Four posts frame the fold-up trays at the ends of a cabinet bed's base, two at each end, so 4,000 are needed a year. Each stands upright against the outer face of a 25 mm thick end panel, 12 mm clear of the ground, and is held through that panel at 50 and 197 mm above the post's foot, on a line 11 mm from the panel's edge. The hanging tray's outer face is 49 mm from the panel, and the post should hide the tray's end. The cabinet's side begins 261 mm above the post's foot. The post carries no weight but takes knocks from shoes and vacuum cleaners.

With no weight to carry, the post is set by what it must cover and survive. A section of 49 × 22 mm brings its face level with the tray's, and puts the fixing line, 11 mm from the panel's edge, in the middle of its width. It is 247 mm long, so 14 mm stays free below the cabinet's side.

Acacia takes knocks well, and a moulding with 2 mm rounded corners leaves no sharp edge to splinter along its length. Plain sawn ends would still be sharp, and the lower one is where shoes and vacuum cleaners strike, so the edges round both ends have a 1 mm chamfer. Each post is then only a crosscut, two eased ends and two holes, which suits 4,000 a year.

The 2.8 mm pilots are 26 mm deep and start in the face against the panel. A 50 mm screw through that panel gets 25 mm of thread in the post, and nothing shows outside.

CAD program (CadQuery, mm):

```python
"""Post."""

import cadquery as cq

PILOT = 2.8
POST_W = 49
POST_T = 22
POST_H = 247
ROUND = 2
EASE = 1  # chamfer round the sawn ends
POST_SCREWS = (50, 197)

post = (
    cq.Workplane("XY")
    .rect(POST_W, POST_T)
    .extrude(POST_H)
    .edges("|Z")
    .fillet(ROUND)
    .faces("|Z")
    .edges()
    .chamfer(EASE)
    .copyWorkplane(cq.Workplane("ZY", origin=(-POST_W / 2, 0, 0)))
    .pushPoints([(z, 0) for z in POST_SCREWS])
    .hole(PILOT, 26)
)

result = post
```
